A hobby servo's housing is open underneath, where its circuit board lies. We need the cover. Measure down from the seam, and y from mid-case toward the lead.
- The housing is 40.7 × 20 with 1.4 mm corners. Its skirt, 0.5 thick, ends 0.1 above the seam and leaves a rebate that reaches 0.8 above it.
- A tongue 3 mm wide fills that rebate at y 13 on the +x side, so the cover must fit one way only.
- Four screws at x ±7.65, y ±18: 2 mm thread, head 3.4 × 1.5, seated 3.7 below the seam.
- Board: 17 wide, from y −18.7 to 17.6, its corners notched to a radius of 2.4 about the screws, underside 1.1 below the seam, with 1.5 mm free beneath for components. Support its long edges.
- A rubber grommet 5.8 wide stands on the seam at the +y end and must be pinched. Inside the wall it hangs 2 mm lower.
- Nothing lower than 6 mm, heads included.
- IP42, −10 to 50 °C.
- 100,000 a year.

Little but the screw heads loads this piece, so ABS is enough, moulded as a straight-pull tray with walls and floor of 1.1 mm. It is 4.2 mm deep below the seam, which leaves 2 mm under the board.

A lip 0.8 mm high steps into the housing's rebate with 0.1 mm of play, so there is no straight path past the lip for dirt or drips. The lip is cut away at two places. One is at the tongue, with 0.2 mm to spare at each end, and the cover won't close the wrong way round. The tongue ends 0.1 mm above the seam, as the skirt does, so a straight slit of that height is left under it: too fine for the 1 mm wire of IP4X, but a place to watch in the drip test. The other is at the grommet, which then stands on the flat seam and is squeezed as the screws draw up.

Four ledges on the side walls stop 0.25 mm short of the board, so it isn't bent when the cover closes. The corners are recessed 0.5 mm for the screw heads, and the bottom edges are bevelled.

The part in CadQuery (millimetres):

```python
"""Bottom cover. Heights (..._z) count up from its underside; the brief's seam, the case's lower one, is at 4.2."""

from math import atan2, degrees, radians, tan
import cadquery as cq

case_l, case_w, corner_r = 40.7, 20.0, 1.4  # at the lower seam, where the case is widest
wall = 1.1
draft_angle = 0.5
seam_low_z = 4.2
base_bevel_w = 0.7
base_bevel_h = 1.2
blend_r = 0.6
root_r = 0.3
lip_h, skirt_t, lip_play = 0.8, 0.5, 0.1  # the seam is stepped
key_y, key_w = 13.0, 3.0  # a tongue in the lower seam lets the cover on one way only
screw_x, screw_y, column_r = 7.65, 18.0, 2.15
head_d = 3.4
head_sunk = 0.5
head_play = 0.2
passage_d = 2.1
corners = [(sx * screw_x, sy * screw_y) for sx in (-1, 1) for sy in (-1, 1)]
deck_z = 23.2
deck_t = 1.1
under_deck_z = deck_z - deck_t
motor_l = 18.0
board_t = 1.0
board_top_z = under_deck_z - motor_l
board_z = board_top_z - board_t
ledge_x, ledge_t, ledge_ys, board_play = 7.8, 1.3, (-13.5, 6.0), 0.25
notch_w = 5.8


def level(z):
    return cq.Workplane("XY", origin=(0, 0, z))


def drafted(outline, z0, z1, angle=draft_angle):
    """Extrudes an outline from height z0 to z1. It narrows on the way by the draft."""
    return level(z0).placeSketch(outline).extrude(z1 - z0, taper=angle)


def case_outline(inset):
    """The case's section, drawn in by `inset` from that of the lower seam."""
    return (
        cq.Sketch()
        .rect(case_w - 2 * inset, case_l - 2 * inset)
        .vertices()
        .fillet(max(corner_r - inset, blend_r))
        .reset()
    )


def room_outline(inset):
    """The room between the walls and the four screw columns."""
    r = column_r
    x, y = screw_x - r + 0.1, screw_y - r + 0.1
    return (
        cq.Sketch()
        .rect(case_w - 2 * inset, case_l - 2 * inset)
        .rarray(2 * (screw_x + r), 2 * (screw_y + r), 2, 2)
        .rect(4 * r, 4 * r, mode="s")
        .reset()
        .vertices("<X or >X or <Y or >Y")
        .fillet(blend_r)
        .reset()
        .vertices(cq.selectors.BoxSelector((-x, -y, -1), (x, y, 1)))
        .fillet(r)
        .reset()
    )


def ledge_outline(ys):
    """Ribs on both side walls that hold the board's edges."""
    reach = case_w / 2 - wall / 2 - ledge_x
    return (
        cq.Sketch()
        .push([(sx * (ledge_x + reach / 2), y) for sx in (-1, 1) for y in ys])
        .rect(reach, ledge_t)
        .reset()
    )


lip_z = seam_low_z + lip_h
slope = tan(radians(draft_angle))

# A tray with bevelled edges, its corners let in for the screw heads
bevel_inset = (seam_low_z - base_bevel_h) * slope
bevel_angle = degrees(atan2(base_bevel_w + base_bevel_h * slope, base_bevel_h))
cover = drafted(case_outline(0), seam_low_z, base_bevel_h).union(
    drafted(case_outline(bevel_inset), base_bevel_h, 0, bevel_angle)
)
head_r = head_d / 2 + head_play
head_rooms = (
    level(0)
    .rarray(2 * (screw_x + head_r), 2 * (screw_y + head_r), 2, 2)
    .rect(4 * head_r, 4 * head_r)
    .extrude(head_sunk)
    .edges("|Z")
    .fillet(head_r)
)
cover = cover.cut(head_rooms)

# Lip, room, and four ledges for the board
cover = cover.union(level(seam_low_z).placeSketch(case_outline(skirt_t + lip_play)).extrude(lip_h))
cover = cover.cut(drafted(room_outline(wall), lip_z, wall).faces("<Z").edges().fillet(root_r))
cover = cover.union(drafted(ledge_outline(ledge_ys), wall, board_z - board_play))

# The lip gives way to the grommet and to the middle case's key
cover = cover.cut(level(seam_low_z).center(0, case_l / 2).rect(notch_w, 3 * wall).extrude(lip_h))
key_play = 2 * lip_play
cover = cover.cut(
    level(seam_low_z)
    .center(case_w / 2 - (wall + key_play) / 2, key_y)
    .rect(wall + key_play, key_w + 2 * key_play)
    .extrude(lip_h)
)
passage_r = (passage_d + lip_play) / 2
passage_l = lip_z - head_sunk
for x, y in corners:
    cover = cover.cut(
        cq.Workplane(
            obj=cq.Solid.makeCone(
                passage_r + passage_l * slope, passage_r, passage_l, cq.Vector(x, y, head_sunk)
            )
        )
    )

result = cover
```
